The mains rocker on a chiller's side panel must not be switched when something flat is pushed against it, yet a finger must still work it. The datum is the rocker's pivot, which lies on the panel's outer surface. The rocker is 10 mm wide, swings within a 12 mm radius and tilts 12° either way; its raised end then stands 8.1 mm off the panel and its lowered end 3.8 mm. The switch's rim round it is 26 mm wide, 35.5 mm high and 1.2 mm thick. A mains inlet begins 23 mm to one side of the pivot and an air grille 29.5 mm to the other. The guard sits indoors on a mains component, and 2,000 are needed a year.

Two fins beside the rocker do the guarding. Their arched crests stand 8 mm off the panel at the middle, against 8.1 mm for the rocker's raised end. A flat object held parallel to the panel therefore lands on the fins after moving the rocker 0.1 mm. With a crest radius of 26 mm, one held at a slant could push the rocker past its middle position and switch it: there the rocker's end stands 6.1 mm off the panel, but the crests beside it would stand only 5.9 mm. The crests' radius is therefore 60 mm, which puts them 7.1 mm off the panel at that place. Something flat that lies across both fins stops about 1 mm short of the rocker's middle position, and the raised end still stands 0.8 mm above the fins for a finger. Both are to be tested.

The crests fall to 6.6 mm toward the ends. The raised end stands about 0.8 mm above the fins beside it, so a finger finds it. The finger must then press it about 1 mm below the crests, between fins 12.5 mm apart, before the rocker passes its middle position.

I mould the guard in flame-retardant ABS, because it touches a mains switch. 

The frame is 35 × 40 mm and 3 mm thick, which leaves 5.5 mm to the inlet. A 1.2 mm deep recess behind it fits over the switch's rim, with 0.25 mm of play at top and bottom, so the frame lies on the panel and is glued to the rim. The 11 × 25 mm window clears the rocker by 0.5 mm all round. A recess 31 mm wide would have 2.5 mm of play on the rim at each side, and a guard glued off centre would jam the rocker. The recess is therefore 26.5 mm wide, which leaves 0.25 mm of play there too.

The part in CadQuery (millimetres):

```python
"""Switch guard."""

import cadquery as cq

GUARD_W = 35
GUARD_H = 40
GUARD_T = 3
ROCKER_W = 10
ROCKER_H = 24
BREAKER_RIM = 1.2
RECESS_W = 26.5  # centres the guard on the switch's 26 mm rim
CREST_R = 60  # stops something flat before the rocker's middle position
ON = (True, True, False)

outline = cq.Sketch().rect(GUARD_W, GUARD_H).vertices().fillet(1)
plate = (
    cq.Workplane("XY")
    .placeSketch(outline)
    .extrude(GUARD_T, taper=3)
    .faces(">Z")
    .edges()
    .fillet(0.5)
)

fins = (
    cq.Workplane("XY", origin=(0, 0, GUARD_T))
    .pushPoints([(-14.5 / 2, 0), (14.5 / 2, 0)])
    .rect(2, 26)
    .extrude(6, taper=2)
)
# the fins' arched crests
crest = (
    cq.Workplane("YZ")
    .center(0, GUARD_T + 5 - CREST_R)
    .circle(CREST_R)
    .extrude(GUARD_W, both=True)
)
fins = fins.intersect(crest)

result = (
    plate.union(fins)
    .cut(cq.Workplane("XY").box(ROCKER_W + 1, ROCKER_H + 1, GUARD_T, centered=ON))
    .cut(cq.Workplane("XY").box(RECESS_W, GUARD_H - 4, BREAKER_RIM, centered=ON))
)
```
